In a wheel-hub motor, 30 magnets need a ring behind them that closes their magnetic circuit and passes their torque to the hub. The magnets are 38 mm long and 3 thick, span 10° each, and have their inner faces on a radius of 44 mm; a 1 mm spacer lies at each end of the row. The hub is aluminium with a bore of 100 mm, an 8 mm wall and a shoulder at the far end. Peak torque is 12 N m. Hub and ring reach 65 °C together, and some damp may get in. Ten rings are needed each year.

The ring has to be magnetic, so it is mild steel, turned inside and out from tube in one chucking. Its bore of 94 mm puts the magnets on their radius, and 40 mm of length takes them with both spacers. That leaves a wall of 3 mm. Half a magnet's flux, 3.9 mm wide at about 1 T, must pass through it: 1.3 T, which steel carries without saturating.

The fit is the real question, because aluminium outgrows steel. I make the ring 0.08 mm larger than the bore. From 20 to 65 °C the difference in growth takes away 0.05. The remaining 0.03 mm presses with about 1.6 MPa, which at a friction of 0.1 holds some 100 N m, eight times the peak. The zinc plating adds a little more and keeps rust off.

One outer end is tapered to start the press. The opposite end of the bore is chamfered for the magnets.

CAD program (CadQuery, mm):

```python
"""Rotor ring."""

import cadquery as cq

LEAD_IN = 0.5
BORE_R = 50
RING_Z = (-17, 23)
RING_IN_R = 47
RING_PRESS = 0.04

C = LEAD_IN
RING_OUTSIDE = [(BORE_R + RING_PRESS - C, RING_Z[1]), (BORE_R + RING_PRESS, RING_Z[1] - 1), (BORE_R + RING_PRESS, RING_Z[0])]

result = (
    cq.Workplane("XZ")
    .polyline([*RING_OUTSIDE, (RING_IN_R + C, RING_Z[0]), (RING_IN_R, RING_Z[0] + C), (RING_IN_R, RING_Z[1])])
    .close()
    .revolve(360, (0, 0, 0), (0, 1, 0))
)
```
